Where the signal cable leaves a servo motor, something must seal it, hold it and ease its bend.

- Cable: 6.8 mm, round. It comes with its plug fitted later, so the part may be threaded on.
- It leaves through the end wall of a screwed-down metal block. The wall is 9.5 mm thick, from 6.5 to 16 mm from the block's middle.
- The passage is an arch 8.8 mm wide, centred 4.4 mm above the block's underside and open downward to a flat rubber gasket.
- Behind the wall the block is hollow, 20 mm wide and 9 mm high.
- A pull on the cable must not drag the part out.
- Splashes, oil mist, up to 90 °C.
- 20,000 a year.

The block closes from above, so it can do the squeezing, and the bush needs no screw or gland nut. I mould it in nitrile rubber, which stands oil.

Its body copies the arch but is 0.25 mm larger all round and at the foot. The rubber between cable and arch is 1.25 mm thick where there is room for 1 mm, so closing the block squeezes it by a fifth, onto the cable and down onto the gasket. The bore is 6.8 mm, like the cable, so it threads on easily and grips only when the block is down.

A flange 12 mm wide and 2 mm thick sits behind the wall. It is wider than the 8.8 mm passage, so a pull draws it against the metal. Outside, a 9.2 mm sleeve runs on for 2.5 mm and keeps the cable off the block's edge.

CAD program (build123d, mm):

```python
"""Encoder bush."""

import math
from build123d import *

STOCK = 0.5  # the body stops this far short of the end wall's outer face
DRAFT_OUT = 1.5
BLOCK_L = 32
BLOCK_ROOM_X = 6.5
ENCODER_CABLE_D = 6.8
CABLE_H = 4.4
TUNNEL_D = 8.8
BUSH_D, BUSH_OUT = 9.2, 2.5
BUSH_GRIP, BUSH_FLANGE_W, BUSH_FLANGE_H, BUSH_FLANGE_T = 0.25, 12, 7.5, 2
UP = (Align.CENTER, Align.CENTER, Align.MIN)


def lean(height, angle):
    return height * math.tan(math.radians(angle))


def tunnel_outline(x, d, floor):
    """An arch across the cable, open down to floor."""
    foot = d / 2 + lean(CABLE_H, DRAFT_OUT)
    with BuildSketch(Plane.YZ.offset(x)) as arch:
        with BuildLine():
            ThreePointArc((-d / 2, CABLE_H), (0, CABLE_H + d / 2), (d / 2, CABLE_H))
            Polyline((d / 2, CABLE_H), (foot, floor), (-foot, floor), (-d / 2, CABLE_H))
        make_face()
    return arch.sketch


BUSH_FROM = BLOCK_ROOM_X - 0.3 - BUSH_FLANGE_T
BUSH_TO = BLOCK_L / 2 + BUSH_OUT
cable_d = ENCODER_CABLE_D

body_d = TUNNEL_D + 2 * BUSH_GRIP
with BuildPart() as bush:
    extrude(tunnel_outline(BUSH_FROM, body_d, -BUSH_GRIP), amount=BLOCK_L / 2 - STOCK - BUSH_FROM, dir=(1, 0, 0))
    with BuildSketch(Plane.YZ.offset(BUSH_FROM)):  # the flange catches behind the block's end wall
        with Locations((0, CABLE_H)):
            RectangleRounded(BUSH_FLANGE_W, BUSH_FLANGE_H, 1)
    extrude(amount=BUSH_FLANGE_T)
    with Locations(Location((BUSH_FROM, 0, CABLE_H), (0, 90, 0))):
        Cylinder(BUSH_D / 2, BUSH_TO - BUSH_FROM, align=UP)
        Cylinder(cable_d / 2, BUSH_TO - BUSH_FROM, align=UP, mode=Mode.SUBTRACT)

result = bush.part
```
